- Keeps a turning hose spigot in the neck of a pool cleaner, against a 100 N pull.
- Must be locked and freed by hand, and must not work loose while the spigot turns in it with up to 50 N mm.
- Datum: the neck's top face, z toward the hose.
- Neck: 54 mm outside, bore 49.2 mm. Two opposite lugs, 24 mm wide and 46.2 mm apart, lie between z −9.5 and −5.
- Spigot: 42 mm across where it runs in the nut. The washer on its shoulder ends at z −14.5 and needs some end play.
- The hose cuff may come down to z 6.
- The maker has no unscrewing moulds.
- Wet, sunny and chlorinated; 30,000 a year.

A thread is out, since it would need an unscrewing mould, so the nut is a bayonet. Two lugs drop in between the neck's and turn under them by 90°, with 0.25 mm to spare, so it turns by hand. They overlap by 1.2 mm over 24 mm each, and carry the 100 N at 1.7 MPa.

One end of each lug rises into a stop. At the other end a small pip snaps past the neck's lug with 0.35 mm of bite, and keeps the spigot's drag from turning the nut back.

The skirt ends at z −14, which gives the washer 0.5 mm of play. The bore is 42.4 mm, 0.2 mm clear of the spigot all round.

The rim is 5 mm high, under the cuff, with 36 flutes for wet fingers. It is moulded in ASA and parts under the rim; two jaws form the lugs.

The model, in build123d:

```python
"""Swivel nut. Keeps the spigot's shoulder in, with end play. A quarter turn by hand brings its lugs under the neck's, between a stop and a detent."""

import math
from build123d import *

LEAD_IN = 0.5
PLAY = 0.25  # running play between mouldings
SEAM_PLAY = 0.1  # between the stop and the side of the neck's lug
SLIP = 0.3  # room above the neck's lugs
NECK_R = 27
NECK_TOP = 650
SWIVEL_SEAT = 629
NECK_BORE_R = 24.6
LUG_R, LUG_HALF, LUG_SPAN = 23.1, 12, (640.5, 645)  # two bayonet lugs in the neck: inside radius, half width, from and to
NUT_STOP = 3
NUT_PIP = (1.5, 0.35)
RING_T = 1
SHOULDER_SPAN = (2, 4.5)
END_PLAY = 0.5
JOURNAL_R = 21
NUT_RIM, NUT_FLUTES = 5, 36


def turned(points):
    """A solid of revolution about z from (radius, height) points."""
    with BuildPart() as part:
        with BuildSketch(Plane.XZ):
            Polygon(*points, align=None)
        revolve(axis=Axis.Z)
    return part.part


SPIGOT_AT = SWIVEL_SEAT + RING_T
WASHER_AT = SPIGOT_AT + SHOULDER_SPAN[1]
NUT_TIP = WASHER_AT + RING_T + END_PLAY - NECK_TOP

bore, skirt, outer = JOURNAL_R + 0.2, LUG_R - 0.2, NECK_BORE_R - 0.3
low, high = (s - NECK_TOP for s in LUG_SPAN)
(pip_r, bite), reach = NUT_PIP, LUG_HALF + NUT_STOP + SEAM_PLAY
pip_x = LUG_HALF + pip_r - 0.6
with BuildPart() as lug:
    add(turned([(skirt - 1, NUT_TIP), (outer - LEAD_IN, NUT_TIP), (outer, NUT_TIP + LEAD_IN), (outer, high + SLIP), (skirt - 1, high + SLIP)]))
    with BuildSketch(Plane.XZ):
        Polygon((-reach, NUT_TIP), (reach, NUT_TIP), (reach, low - 0.8), (LUG_HALF, low - PLAY), (NUT_STOP - reach, low - PLAY), (NUT_STOP - reach, 0), (-reach, 0), align=None)
    extrude(amount=-NECK_R, mode=Mode.INTERSECT)
    with BuildSketch(Plane.XY.offset(low - 1)):
        with Locations((pip_x, math.sqrt((LUG_R + bite - pip_r) ** 2 - pip_x ** 2))):
            Circle(pip_r)
    extrude(amount=high - low + 1 + SLIP)
with BuildPart() as nut:
    add(turned([(skirt, NUT_TIP), (skirt, high + SLIP), (NECK_BORE_R - LEAD_IN, high + SLIP), (NECK_BORE_R, high + SLIP + LEAD_IN), (NECK_BORE_R, 0),
                (NECK_R + 0.3, 0), (NECK_R + 0.2, NUT_RIM - 1.5), (NECK_R - 1.3, NUT_RIM), (0, NUT_RIM), (0, NUT_TIP)]))
    with PolarLocations(0, 2):
        add(lug.part)
    add(turned([(0, NUT_TIP), (bore + 0.18, NUT_TIP), (bore, NUT_RIM - LEAD_IN), (bore + LEAD_IN, NUT_RIM), (0, NUT_RIM)]), mode=Mode.SUBTRACT)
    with PolarLocations(NECK_R + 0.7, NUT_FLUTES, 180 / NUT_FLUTES):
        Cone(0.9, 1.1, NUT_RIM, align=(Align.CENTER, Align.CENTER, Align.MIN), mode=Mode.SUBTRACT)

result = nut.part
```
